- Hinge pin for the main joints of a palletizing robot's arm. It goes in last, through a fork and the hub between its cheeks.
- Measured from the joint's middle, each side has a taper roller bearing of 40 mm bore from 38 to 57 mm, then a fork cheek with a 40.00 mm bore from 70 to 85 mm.
- A cap bears on each cheek's outer face. Its spigot enters the bore by 4 mm, and an M12 × 35 countersunk screw through it reaches 23 mm beyond the spigot.
- The caps must clamp the cheeks, sleeves and bearings together, not the pin.
- Radial load: 18 kN from the payload at the worst pose, reversing with braking.
- 1,200 a year.

The bearings fix the diameter at 40 mm, so what remains is the fit, the length and the steel.

Ground to 39.98 mm, the pin slides through both cheeks and both bearings by hand, yet has only 0.02 mm of play in the cheeks. Chamfers of 2 mm lead it in.

It is 160 mm long. The spigots end 81 mm from the middle and the pin at 80 mm, so 1 mm stays free at each end and the caps clamp only the stack. Each end has an M12 thread 25 mm deep for the cap's screw.

Half the load, 9 kN, acts 30 mm from bearing to cheek: 270 N·m over 6.28 cm³ gives 43 MPa. Quenched and tempered 42CrMo4 leaves ample margin for reversing loads and still turns, taps and grinds without further heat treatment.

CAD program (build123d, mm):

```python
"""Pivot pin, along z from one end at z = 0; the joint's middle is at z = 80."""

import functools
import math
from build123d import *

PITCH = {3: 0.5, 4: 0.7, 5: 0.8, 6: 1, 8: 1.25, 10: 1.5, 12: 1.75, 16: 2, 20: 2.5}
TAP_DRILL = {3: 2.5, 4: 3.3, 5: 4.2, 6: 5, 8: 6.8, 10: 8.5, 12: 10.2, 16: 14}
ARM_W = 140
CHEEK_T = 15
PIN_D = 40
PIN_PLAY = 0.02
FORK = ARM_W / 2 + CHEEK_T                  # a cheek's outer face
CAP_SPIGOT = 4
X, Y, Z = Vector(1, 0, 0), Vector(0, 1, 0), Vector(0, 0, 1)


def at(x=0.0, y=0.0, z=0.0, way=Z, across=None):
    """A place whose z points along way."""
    return Plane((x, y, z), x_dir=across or (Y if abs(Vector(way).X) > 0.9 else X), z_dir=way).location


def outline(points):
    """A polygon; a third number rounds that corner."""
    with BuildSketch() as sketch:
        Polygon(*[p[:2] for p in points], align=None)
        for x, y, radius in (p for p in points if len(p) == 3):
            fillet(sketch.vertices().sort_by_distance((x, y, 0))[0], radius)
    face = sketch.face()
    return face if face.normal_at().Z > 0 else -face


def section(points):
    """Half the section of a round piece about Z, from (radius, z); a third number chamfers that corner."""
    out = []
    for before, here, after in zip(points[-1:] + points, points, points[1:] + points[:1]):
        corner = Vector(here[:2])
        out += [corner + (Vector(p[:2]) - corner).normalized() * here[2] for p in (before, after)] if len(here) == 3 else [corner]
    return Plane.XZ * outline([(p.X, p.Y) for p in out])


@functools.cache
def tap_shape(size, depth):
    core, drilled = TAP_DRILL[size] / 2, depth + 3 * PITCH[size]
    return Solid.revolve(section([(0, 0), (size / 2, 0), (size / 2, -depth), (core, -depth), (core, -drilled), (0, -drilled - core * math.tan(math.radians(31)))]), 360, Axis.Z)


def tapped(size, depth, places):
    """Blind tapped holes, drilled three pitches deeper than the thread."""
    add([place * tap_shape(size, depth) for place in places], mode=Mode.SUBTRACT)


def pin_ends(reach):
    return reach - CAP_SPIGOT - 1


PIN_L = 2 * pin_ends(FORK)
length = PIN_L

radius = (PIN_D - PIN_PLAY) / 2
with BuildPart() as part:
    revolve(section([(0, 0), (radius, 0, 2), (radius, length, 2), (0, length)]), Axis.Z)
    tapped(12, 25, [at(way=-Z), at(z=length)])

result = part.part
```
